A bell crank on each of three contactor poles turns the crossbar's push into a pull on the interrupter's stud, and must insulate the live stud from the drive. Taking the 4 mm pivot pin as datum, with the pole open, the 6 mm upright stud passes 20 mm in front and carries a 12 mm washer whose top is 2 mm below the pin; the crossbar's finger, 26.6 mm wide with a flat front, pushes forward at 50 mm above the pin, its face 4 mm behind it; and the bracket that holds the pin, 20.4 mm wide there, stands in the middle with an 18 mm spring above the stud's washer, in a cell that narrows to 28.4 mm. The stud pulls up with 162 N and moves 2 mm for 5 mm at the finger, up to 750 times an hour; 15,000 levers are needed a year.

**Ratio.** Arms of 50 and 20 mm give 2.5 to 1: 5 mm at the finger, 2 mm at the stud, and 162 / 2.5 = 65 N from the crossbar.

**Material.** Glass-filled nylon insulates, is light to accelerate and can be moulded in one piece with its bore.

**Two cheeks and a web.** The bracket and spring occupy the middle, so the arms are cheeks on either side, 27.2 mm wide overall. They are joined only at the front, by a web under the spring. At the pivot, about 0.2 mm each side locates the lever on the bracket.

**Web.** The washer loads it with 81 N on each side of the stud, 5.6 mm from the cheek. Beside the hole the 3.6 mm thickness gives 454 N·mm / 19.7 mm³ = 23 MPa.

**Contact points.** Noses of 4 mm radius meet the flat finger, and a rounded ridge meets the washer in line with the stud. Both arms nearly keep their length as the lever tilts. The stud's hole is 7.4 mm, so it does not bind at that tilt.

The model, in build123d:

```python
"""Lever."""

from build123d import *

DRAFT, PLAY = 0.5, 0.2
UP = (0, 0, 1)
DOWN = (0, 0, -1)
CUT = Mode.SUBTRACT
LONG_ARM, SHORT_ARM, NOSE_R, RIDGE, LEVER_X, CHEEK_X, TOE_Z = 50, 20, 4, (4.5, 2), 13.6, 10.4, 2.4
PIVOT_D = 4
LEVER_SLOTS = [(CHEEK_X + 0.5, 2 * SHORT_ARM, (TOE_Z, LONG_ARM + NOSE_R + 1), DOWN), (CHEEK_X + 0.1, (10.5 - SHORT_ARM, 10), (-7, TOE_Z), UP)]


def feature(shape, both, mode):
    """Adds or cuts a shape, with its mirror images in the axes named by both."""
    shapes = [shape]
    for axis in both:
        shapes += [s.mirror(Plane.YZ if axis == "x" else Plane.XY) for s in shapes]
    add(shapes, mode=mode)


def block(x, y, z, way=None, mode=Mode.ADD, both=""):
    """A box over three spans (n stands for -n to n), drafted so that it narrows along way."""
    spans = [sorted(s) if isinstance(s, tuple) else (-s, s) for s in (x, y, z)]
    size, middle = Vector([b - a for a, b in spans]), Vector([(a + b) / 2 for a, b in spans])
    plane = Plane(middle, z_dir=way or UP)
    w, h, depth = (abs(size.dot(d)) for d in (plane.x_dir, plane.y_dir, plane.z_dir))
    with BuildPart(mode=Mode.PRIVATE) as box:
        with BuildSketch(Plane.XY.offset(-depth / 2)):
            Rectangle(w, h)
        extrude(amount=depth, taper=DRAFT if way else 0)
    feature(plane * box.part, both, mode)


def peg(at, d, length, way, mode=Mode.ADD, both="", draft=DRAFT):
    """A boss or hole that starts at a point."""
    with BuildPart(mode=Mode.PRIVATE) as pin:
        with BuildSketch():
            Circle(d / 2)
        extrude(amount=length, taper=draft)
    feature(Plane(at, z_dir=way) * pin.part, both, mode)


with BuildPart() as lever:
    with BuildSketch(Plane.YZ):
        Polygon((-SHORT_ARM - 5.9, -1.2), (-SHORT_ARM + 6.4, -1.2), (-SHORT_ARM + 7.2, -6), (5, -6), (8, 0), (8, 12),
                (3.5, LONG_ARM), (-3.5, LONG_ARM), (-15, 16), (-SHORT_ARM - 6, TOE_Z + 1), align=None)
        with Locations((0, LONG_ARM)):
            Circle(NOSE_R)
        with Locations((-SHORT_ARM, 0)):
            Ellipse(*RIDGE)
        Circle((PIVOT_D + PLAY) / 2, mode=CUT)
    extrude(amount=LEVER_X, both=True)
    for slot in LEVER_SLOTS:
        block(*slot, CUT)
    peg((0, -SHORT_ARM, TOE_Z), 7.4, 6, DOWN, CUT)

result = lever.part
```
